On top of a small balancing robot sits a platform that carries either a laser scanner or, in its place, a strapped payload of 3 kg. With the middle of the four supporting posts as datum, the posts have M2.5 threads at x ±30, y ±22.5 mm; the scanner's base is 36.5 mm square, centred at x 1.5, y 1.5, with M2 threads 28 mm apart each way that are screwed from below, and its flat lead comes off the left side and must go down to the board underneath. A sensor bracket hangs from the front by M2 screws at x ±20.5, y -18.7 mm. It is used indoors, and 2,000 are needed each year.

A flat plate is enough if it is stiff over the 60 mm between posts. I check 1.21 mm 5052 aluminium with all 30 N at mid-span. The moment is 30 x 60 / 4 = 450 N mm, which gives 35 MPa over the 52 mm width and a sag of about 0.25 mm. No bends or ribs are needed, so it is laser cut and anodised.

The outline is 66.5 x 52 mm, which leaves about 2 mm of metal outside the post holes. The M2 holes are 2.4 mm, to give the scanner and the bracket some play.

Two slots, 14 x 6 mm, lie at x ±27 mm, just outside the scanner's base. A strap passes through both and over the payload. When the scanner is fitted, the left slot takes its lead down, so no extra hole is needed.

The model, in OpenSCAD:

```openscad
// Top plate.

$fn = 96;
eps = 0.01;

THIN = 1.21;
CLEAR_2 = 2.2;
CLEAR_2_5 = 2.7;
POST_X = 30;
POST_Y = 22.5;
PLATE_SIZE = [66.5, 52];
PLATE_SLOT_X = 27;
PLATE_SLOT = [14, 6];
PLATE_R = 2.5;
FACE_SCREW = [20.5, -18.7];
LIDAR_AT = [1.5, 1.5];
LIDAR_HOLES = 28;

function corners(x, y) = [for (sy = [-1, 1], sx = [-1, 1]) [sx * x, sy * y]];

FACE_SCREWS = [for (side = [-1, 1]) [side * FACE_SCREW[0], FACE_SCREW[1]]];
LIDAR_SCREWS = [for (p = corners(LIDAR_HOLES / 2, LIDAR_HOLES / 2)) LIDAR_AT + p];

module slot(length, width) {
    hull()
        for (side = [-1, 1])
            translate([0, side * (length - width) / 2])
                circle(d = width);
}

module plate_outline() {
    difference() {
        offset(r = PLATE_R)
            square(PLATE_SIZE - 2 * [PLATE_R, PLATE_R], center = true);
        for (side = [-1, 1])
            translate([side * PLATE_SLOT_X, LIDAR_AT[1]])
                slot(PLATE_SLOT[0], PLATE_SLOT[1]);
        for (p = corners(POST_X, POST_Y))
            translate(p)
                circle(d = CLEAR_2_5);
        for (p = concat(LIDAR_SCREWS, FACE_SCREWS))
            translate(p)
                circle(r = CLEAR_2 / 2 + 0.1);
    }
}

linear_extrude(THIN)
    plate_outline();
```
